Two of these lie under each cart that carries a 110 kg tray tower, one at each side, and join a front castor to the frame. Take lengths back from the castor's axis. The castor has a round seat 44 across and an M12 stem 60 long, which is screwed out by up to 30 to level the cart and locked by a nut. The cart's leg, folded from 3 mm sheet, is welded on 30 above that seat. Two cross tubes, 30 wide, butt against the inner side, 30 from the axis; they lie at 45 and 150 on the left, at 125 and 230 on the right. On the right, the leg's sheet also passes the outer side, 30 from the axis. One castor may carry half the tower. With two carts a line, 1,200 are needed yearly.

The neighbours set the section: 60 wide and 30 high. I saw it from rectangular S235 tube, since a solid bar would weigh about three times as much and gain nothing. Half a tower is 540 N, and with the leg welded on close to the castor that stresses the tube by only a few MPa. The 4 mm wall is there for two turns of the stem's thread at top and bottom and for sound welds to 3 mm sheet.

One piece serves both sides. It runs 250 back from the axis, 5 past the furthest cross tube, and 30 forward, which covers the castor's seat. That makes 280. One M12 thread goes through both walls for the stem; there is no other machining.

The part in build123d (millimetres):

```python
"""Cart runner. The origin lies on the floor, under the middle of its front end; the castor's axis is at y = 30 and its seat at z = 64."""

from build123d import *

UP = (0, 0, 1)
BACK = (0, 1, 0)
RIGHT = (1, 0, 0)
CUT = Mode.SUBTRACT
RUNNER_W = 60
RUNNER_L = 280
RUNNER_Z = (64, 94)
CASTOR_Y = 30


def both(half, middle=0):
    return middle - half, middle + half


def outline(*corners):
    """A closed sketch through (u, v) or (u, v, corner radius)."""
    with BuildSketch(mode=Mode.PRIVATE) as sketch:
        Polygon(*[c[:2] for c in corners], align=None)
        for u, v, radius in (c for c in corners if len(c) > 2 and c[2]):
            fillet(sketch.vertices().sort_by_distance((u, v, 0))[0], radius)
    return sketch.sketch


def rect(us, vs, radius=0):
    return outline((us[0], vs[0], radius), (us[1], vs[0], radius), (us[1], vs[1], radius), (us[0], vs[1], radius))


def disc(centre, d):
    with BuildSketch(mode=Mode.PRIVATE) as sketch:
        with Locations(centre):
            Circle(d / 2)
    return sketch.sketch


def prism(axis, span, *sketches, mode=Mode.ADD):
    """Extrudes sketches over a span of an axis. Their (u, v) are (y, z) for X, (x, z) for Y and (x, y) for Z."""
    plane, way = {"X": (Plane.YZ, RIGHT), "Y": (Plane.XZ, BACK), "Z": (Plane.XY, UP)}[axis]
    start = Pos(Vector(way) * min(span)) * plane.location
    extrude([start * face for sketch in sketches for face in sketch.faces()], abs(span[1] - span[0]), dir=way, mode=mode)


RUNNER_WALL = 4

with BuildPart() as part:
    prism("Y", (0, RUNNER_L), rect(both(RUNNER_W / 2), RUNNER_Z, RUNNER_WALL + 1))
    prism("Y", (0, RUNNER_L), rect(both(RUNNER_W / 2 - RUNNER_WALL), (RUNNER_Z[0] + RUNNER_WALL, RUNNER_Z[1] - RUNNER_WALL), 1), mode=CUT)
    prism("Z", RUNNER_Z, disc((0, CASTOR_Y), 12), mode=CUT)

result = part.part
```
